Blocks of an air manifold meet face to face, and one seal must close three air galleries and a wiring duct at each joint.

- It lies in a groove 1.1 mm wide and 1.2 mm deep. The opposite face is flat and closes until the blocks touch.
- Groove centre lines are rectangles, in mm across (y) and up (z): 15–26 by 22–28; 30.7–38.7 by 15.5–28; 44.7–51.2 by 19–28; and the duct, 51.2–89 by 19–28.5.
- Short grooves of the same width, at z 25, link the first three.
- Groove corners are 0.4 mm outside and 0.6 mm inside.
- Pressure is 0.7 MPa in all galleries, or 1.05 MPa in the second.
- A hand-pushed latch closes the joint, so the closing force should stay near 100 N.
- It must stay in an upright groove during assembly.
- Filtered air, -10 to 50 °C.

I press it as one piece in soft nitrile, 50 Shore A, because four loose rings would be slow to lay and easy to forget. Low webs in the linking grooves join the loops.

The bead is 1.5 mm high in a 1.2 mm groove, so it is squeezed 20% when the blocks touch. At 0.85 mm wide it fills about 80% of the groove, which leaves the rubber somewhere to go.

A square bead would need more force over this length. From half height the sides lean in to a crest only 0.25 mm wide. I estimate 85 N to close it, to be confirmed on samples.

Fourteen round nibs, 1.3 mm across, wedge in the 1.1 mm groove and hold the gasket on an upright face. They stop at half height, clear of the sealing crest.

The model, in CadQuery:

```python
"""Joint gasket. About 85 N closes a joint.

Drawn lying flat: x and y here are the joint face's y and z, and z here rises from the groove's floor.
"""

import cadquery as cq

DRAFT = 0.5
EDGE_R = 0.4
CORE_R = 0.6
VALVE_Y = 34.7
SEAL_W = 0.85
SEAL_H = 1.5
SEAL_CREST = 0.25
NIB_D = 1.3
Y1, Y2, Y3, Y4, Y5, Y6, Y7 = 15, 26, VALVE_Y - 4, VALVE_Y + 4, VALVE_Y + 10, 51.2, 89
Z1, Z2, Z3, Z4, DUCT_Z = 19, 15.5, 22, 28, (19, 28.5)
NIBS = [(20, Z3), (35, Z2), (48, Z1), *[(y, Z4) for y in (20, 35, 48)], *[(y, z) for y in (62, 82) for z in DUCT_Z],
        (Y1, 25), (Y3, 20), (Y6, 24), (Y7, 24)]

GALLERY_3, GALLERY_1, GALLERY_5 = (Y1, Y2, Z3, Z4), (Y3, Y4, Z2, Z4), (Y5, Y6, Z1, Z4)
JOINT_LOOPS = [GALLERY_3, GALLERY_1, GALLERY_5, (Y6, Y7, *DUCT_Z)]


def outline(loop, inset=0, radius=CORE_R):
    u0, u1, v0, v1 = loop
    u0, u1, v0, v1 = u0 + inset, u1 - inset, v0 + inset, v1 - inset
    corners = [cq.Vector(u, v, 0) for u, v in ((u0, v0), (u1, v0), (u1, v1), (u0, v1))]
    wire = cq.Wire.makePolygon(corners, close=True)
    return wire.fillet2D(radius, wire.Vertices())


def bead(loops, width, height):
    """A seal along closed centre lines."""
    sketch = cq.Sketch()
    for loop in loops:
        sketch = sketch.face(outline(loop, -width / 2, EDGE_R))
    sketch = sketch.clean()
    for loop in loops:
        sketch = sketch.face(outline(loop, width / 2), mode="s")
    return cq.Workplane("XY").placeSketch(sketch).extrude(height)


def ties(width, height):
    """Low webs that make one gasket of the galleries' loops."""
    return [
        cq.Workplane("XY")
        .center((a + b) / 2, (Z3 + Z4) / 2)
        .rect(b - a, width)
        .extrude(height, taper=DRAFT)
        for a, b in ((Y2, Y3), (Y4, Y5))
    ]


def gasket(loops, nibs):
    """50 Shore A, tapering to a narrow crest. Nibs wedge it in its groove."""
    seal = (
        bead(loops, SEAL_W, SEAL_H)
        .faces(">Z")
        .edges()
        .chamfer(SEAL_H / 2, (SEAL_W - SEAL_CREST) / 2)
    )
    return seal.union(cq.Workplane("XY").pushPoints(nibs).circle(NIB_D / 2).extrude(SEAL_H / 2))


seal = gasket(JOINT_LOOPS, NIBS)
for tie in ties(SEAL_W, SEAL_H / 2):
    seal = seal.union(tie)

result = seal
```
